Four ABS beams, each 6.35 mm thick, are stacked to make the base and handle of a toy launcher. One fastener must run through all four and draw them together. Every beam has a 4.2 mm hole, with a recess 5.0 mm wide and 1.4 mm deep at both faces; the recess floor is a 45-degree cone. Nothing may stand out beyond the stack, which measures 25.4 mm. A joint between two beams can see 25 N of shear. A child fills one half of the stack and then adds the other layer by layer, so an inner beam must stay on while the outer one is added, and later everything is pulled apart by hand. Five go into each launcher, 300,000 a year.

The two halves of the stack meet in the middle, so that is where the flange goes: 4.95 mm across and 2 mm long, half in the recess of each inner beam. A two-layer peg runs out each way.

In the inner beams the hollow shank swells to 4.24 mm. That is 0.04 mm over the hole, so friction holds the first beams while the stack grows. In the outer beams the peg is split into two arms whose beads press on the recess cone and pull the stack tight.

Slots make the shank springy within a layer, but it is solid for 1 mm on either side of each joint. There 25 N over 13.5 mm² is 1.9 MPa.

Acetal stands the repeated bending. The pin is 25.1 mm long, so its ends sit 0.15 mm below the faces. It is moulded lying down, with the slots along the pull.

The model, in OpenSCAD:

```openscad
// Pin 2x2.

$fn = 96;

PITCH = 12.7;
LAYER = PITCH / 2;
HOLE = 4.2;
// takes a pin's flange or bead; its floor is a cone of 45 degrees that leads the pin in
RECESS = 5.0;
RECESS_DEPTH = 1.4;
// 0.05 of room in hole and recess for the scatter of the pitch; the sprung bead takes up the play
SHANK = 4.15;
FLANGE = 4.95;
SWELL = 4.24;  // a long peg's hollow shank grips each inner layer with about 12 N of friction
// its back of 45 degrees presses on the hole's cone and draws the stack tight
BEAD = 0.3;
BEAD_CREST = 0.1;
BEAD_GRIP = 0.06;
// a nose of 26 degrees all round: on with about 12 N, off with about 22 N
PEG_TIP = 3.3;
PEG_SUNK = 0.15;
// a keyhole: arms 1.1 thick and 4.3 long, strained by 3%
SLIT = 1.0;
SLIT_WIDE = 2.0;
SLIT_ROOT = 1.0;
SLIT_FILLET = 0.6;

up = 2;
down = 2;
play = 0;

// A peg along +z through so many layers; with play it is an idler. In the last layer it is split along y into two arms, whose bead pulls out again by hand.
module peg(layers, play = 0) {
    last = (layers - 1) * LAYER;
    tip = layers * LAYER - PEG_SUNK;
    arms = HOLE / 2 - play;
    step = (RECESS - HOLE) / 2;
    shank = play > 0 ? arms : SHANK / 2;
    crest = layers * LAYER - RECESS_DEPTH + BEAD + (play > 0 ? play : -BEAD_GRIP);
    foot = [
        [FLANGE / 2 - play, 0],
        [FLANGE / 2 - play, RECESS_DEPTH - step],
        [shank, RECESS_DEPTH - step + FLANGE / 2 - play - shank]
    ];
    swells = [
        for (layer = [0:1:layers - 2]) each [
            [SWELL / 2, layer * LAYER + LAYER / 2],
            [shank, layer * LAYER + LAYER - SLIT_ROOT],
            [shank, layer * LAYER + LAYER + SLIT_ROOT]
        ]
    ];
    // a long peg bends toward its hole and fills it; a short one is stiff and needs the room
    neck = layers > 1 ? [arms, last + LAYER / 2] : [shank, crest - BEAD / 2];

    difference() {
        union() {
            rotate_extrude()
                polygon(concat([[0, 0]], foot, swells, [neck, [arms, crest], [0, crest]]));

            // Each arm has its bead about an axis of its own, so that the closed peg is round and passes the hole.
            for (side = [-1, 1])
                translate([side * (BEAD + play), 0, 0])
                    rotate_extrude()
                        polygon([
                            [0, crest - 2 * BEAD],
                            [arms - 2 * BEAD, crest - 2 * BEAD],
                            [arms, crest],
                            [arms, crest + BEAD_CREST],
                            [PEG_TIP / 2 - play, tip],
                            [0, tip]
                        ]);
        }
        rotate([90, 0, 0])
            linear_extrude(height = 2 * FLANGE, center = true) {
                keyhole(SLIT_WIDE / 2 - play, last + SLIT_ROOT, crest, tip + 1);
                // springy within each layer, solid where two meet
                for (layer = [0:1:layers - 2])
                    translate([0, (layer + 0.5) * LAYER])
                        slot(LAYER - 2 * SLIT_ROOT, SLIT_WIDE);
            }
    }
}

// The slit between the arms: wide and rounded at its root, narrow through the bead.
module keyhole(half, root, crest, top) {
    hull() {
        for (side = [-1, 1])
            translate([side * (half - SLIT_FILLET), root + SLIT_FILLET])
                circle(r = SLIT_FILLET);
        polygon([
            [-half, crest - 1],
            [half, crest - 1],
            [SLIT / 2, crest + BEAD_CREST / 2],
            [-SLIT / 2, crest + BEAD_CREST / 2]
        ]);
    }
    translate([-SLIT / 2, crest - 1])
        square([SLIT, top - crest + 1]);
}

// A slot along y with round ends.
module slot(length, width) {
    hull()
        for (side = [-1, 1])
            translate([0, side * (length - width) / 2])
                circle(d = width);
}

union() {
    peg(up);
    mirror([0, 0, 1])
        peg(down, play = play);
}
```
